Something has to hold a latch pawl level with its ratchet. The pawl swings on a fixed 12 mm pin that stands out level from an upright base plate. Its near face must run 12.54 mm off the plate. The pin's own shoulder takes the clamping force and the pin bears the pawl's weight, so your part carries only a little rubbing as the pawl tilts. Stay within 24 mm diameter, clear of the pawl's spring. It should drop over the pin by hand and cost next to nothing. Damp workshop air, 20,000 a year.

With no clamping force to carry, a plain length of steel tube is enough. Mild steel S235 tube, 15.875 mm outside with a 1.7 mm wall, has a bore of 12.475 mm. It drops over the 12 mm pin without any boring, so sawing to length is the only cut.

The length of 12.54 mm is the one size that matters, since it puts the pawl in the ratchet's plane. The 1.7 mm wide end face supports the pawl all round the pin while it tilts, and the outside stays far inside the 24 mm limit. Tumbling removes the burrs that would scrape the pawl, and zinc plating keeps rust out of the joint.

CAD program (CadQuery, mm):

```python
"""Pawl spacer."""

import cadquery as cq

BASE_Z = -64
FACE_Z = 15
FRONT_T, REAR_T = 1.21, 1.52
COVER_T = 0.91
COVER_Z = FACE_Z - FRONT_T
STUD_LENGTH = 39.4
FLOOR_Z = COVER_Z - COVER_T - STUD_LENGTH
POST_H = 20
CARRIER_Z = FLOOR_Z - REAR_T
LATCH_T, RATCHET_Z = 3.42, CARRIER_Z - POST_H
PAWL_SPACER_D, PAWL_SPACER_WALL, PAWL_SPACER_H = 15.875, 1.7, RATCHET_Z - LATCH_T - BASE_Z
d = PAWL_SPACER_D
bore = PAWL_SPACER_D - 2 * PAWL_SPACER_WALL
length = PAWL_SPACER_H

result = cq.Workplane("XY").circle(d / 2).circle(bore / 2).extrude(length)
```
